A mobile robot's battery box hangs under its floor plate and pulls out sideways like a drawer. Please design the track for one side. Each robot has two, turned end for end, so 40 a year.

Measure down from the plate's underside and outward from the box's centre plane. The plate is 4.76 mm aluminium. The box's side lies at 129 mm. Two lugs on each side, 30 mm long and 260 mm apart between centres, reach out to 145 mm. Under each sits an acetal glide 10 mm across, on a line at 138.5 mm, whose sliding face is 11 mm below the plate.

The loaded box weighs 42 kg. Its centre of mass lies 72.5 mm inward of the outer lugs, so each of those carries about 149 N. A ramp takes over at the outer end of the track. Indoor use.

The track needs a ledge under the glides, a wall beside the lugs and a firm hold on the plate. An L-section does all three.

I saw it from 25.4 × 15.875 mm flat bar of 6061 and mill one rebate, 14.5 mm wide and 11 mm deep. That leaves a ledge 4.9 mm thick. A glide presses 7.5 mm from the wall: 149 × 7.5 = 1,120 N mm, which over some 25 mm of ledge gives about 11 MPa.

The inner face stands at 131.5 mm, 2.5 mm clear of the box. The wall begins at 146 mm, 1 mm outside the lugs, and so guides them.

The length is 290 mm, exactly what both lugs cover when the box is home. Four M5 threads run up through the 10.9 mm wall, where the metal is full height, so screws can come down through the plate and nothing stands in the glides' way.

The model, in FreeCAD:

```python
"""Battery runner. y runs outward from the box's centre plane; z runs up from the ground, and the plate's underside lies at FLOOR_Z, 207.24 mm."""

import FreeCAD as App
import Part
from FreeCAD import Vector

PLATE = 4.76
BAR = 25.4
HEAD_Z = 212
FLOOR_Z = HEAD_Z - PLATE
TRAY_HALF = 129
RUNNER_LENGTH = 290
RUNNER_Y = TRAY_HALF + 2.5
RUNNER_REBATE = (14.5, 11)
RUNNER_HIGH = 15.875
RUNNER_Z, LEDGE_Z = FLOOR_Z - RUNNER_HIGH, FLOOR_Z - RUNNER_REBATE[1]
RUNNER_WALL_Y = RUNNER_Y + (RUNNER_REBATE[0] + BAR) / 2

RUNNER_SCREWS = [Vector(x, RUNNER_WALL_Y, FLOOR_Z) for x in (-130, -45, 45, 130)]


def drilled(places, d, depth):
    return [Part.makeCylinder(d / 2, depth, p, Vector(0, 0, -1)) for p in places]


def half(size):
    return -size, size


def block(x, y, z):
    """A box between pairs of coordinates."""
    return Part.makeBox(x[1] - x[0], y[1] - y[0], z[1] - z[0], Vector(x[0], y[0], z[0]))


def make_battery_runner():
    part = block(half(RUNNER_LENGTH / 2), (RUNNER_Y, RUNNER_Y + BAR), (RUNNER_Z, FLOOR_Z))
    part = part.cut(block(half(RUNNER_LENGTH / 2), (RUNNER_Y, RUNNER_Y + RUNNER_REBATE[0]), (LEDGE_Z, FLOOR_Z)))
    part = part.cut(drilled(RUNNER_SCREWS, 5, RUNNER_HIGH))
    return part.removeSplitter()


result = make_battery_runner()
Part.show(result)
```
